Gripping surface for a small robot gripper that handles freshly machined parts, still wet with cutting oil. Two pads squeeze the part with 23 N each. Together they must carry 0.7 kg by friction alone while the arm accelerates at 5 m/s², so friction has to reach 0.23. A stalled motor can press a single pad with up to 126 N.

The pad sits on a flat aluminium tip, 22 mm wide and 40 mm long, whose upper corners are cut back by 4 mm and rounded. From the tip's lower end, on its centre line, two screw heads stand at 6 and 18 mm. They are 5.7 mm across and rise 0.65 mm out of the tip's face. A hex key must reach them with the pad in place.

With the jaws closed, the two tips' faces are 5 mm apart and the pads just meet. If power fails, the drive's self-locking screw keeps the jaws where they are, and the pad's own squeeze has to keep the part held. Quantity: 1,000 a year.

Oil rules out natural rubber, so this is NBR. It is compression-moulded: the cavity forms the outline, the hatching and both holes, and a flat lid forms the bonding face. Such a mould is cheap enough for 1,000 pads a year.

Thickness is 2.5 mm, half of the space between the tips. With the whole face in contact and a modulus of about 4 MPa, 23 N squeezes the rubber by only 23 / 800 / 4 × 2.5 = 0.02 mm, and rubber relaxes with time. Whether enough squeeze stays when the drive stops has to be tested: at a friction of 0.23, holding 0.7 kg at rest takes 0.7 × 9.81 / (2 × 0.23) = 15 N of the 23 N. The outline follows the tip, so the whole back is bonded, about 800 mm². At 126 N the mean pressure is only 126 / 800 = 0.16 MPa.

Grooves 0.5 mm wide and 0.3 mm deep cross at 45° both ways, 2.8 mm apart. They give the oil film somewhere to go and leave most of the face in contact. Whether friction then reaches 0.23 has to be tested on oily parts.

Two 6.4 mm holes clear the screw heads, which end 1.85 mm below the gripping face, out of reach of flat work that spans the holes. An end or corner narrower than 6.4 mm can enter a hole and be marked by the steel, so such work must be gripped above the holes, in the pad's upper 18 mm.

The part in build123d (millimetres):

```python
"""Pad. The hatched face lies on z = 0."""

from build123d import *

TIP_L = 40
TIP_W = 22
TIP_CORNER = 4
TIP_CROWN_R = 9
TIP_CORNER_R = 3
TIP_SCREWS = (6, 18)  # from the fingertip's lower end
TIP_SPOT_D = 6.4
PAD_T = 2.5
HATCH_PITCH, HATCH_W, HATCH_DEPTH = 2.8, 0.5, 0.3
SIDES = (1, -1)
TIP_HOLES = [(0, y) for y in TIP_SCREWS]


def rounded(corners):
    """A polygon through (x, y, corner radius)."""
    with BuildSketch(mode=Mode.PRIVATE) as sketch:
        Polygon(*[c[:2] for c in corners], align=None)
        for x, y, r in corners:
            if r:
                fillet(sketch.vertices().sort_by_distance((x, y, 0))[0], r)
    return sketch.sketch


def symmetric(right):
    """The same, from its right half, listed upward."""
    return rounded(right + [(-x, y, r) for x, y, r in reversed(right)])


def tip_outline():
    return symmetric([(TIP_W / 2, 0, 0), (TIP_W / 2, TIP_L - TIP_CORNER, TIP_CORNER_R), (TIP_W / 2 - TIP_CORNER, TIP_L, TIP_CROWN_R)])


with BuildPart() as pad:
    extrude(tip_outline(), PAD_T)
    for s in SIDES:
        with BuildSketch():
            with Locations(Location((0, TIP_L / 2), s * 45)), GridLocations(HATCH_PITCH, 0, int(TIP_L / HATCH_PITCH) + 1, 1):
                Rectangle(HATCH_W, 2 * TIP_L)
        extrude(amount=HATCH_DEPTH, mode=Mode.SUBTRACT)
    with Locations(*TIP_HOLES):
        Hole(TIP_SPOT_D / 2)

result = pad.part
```
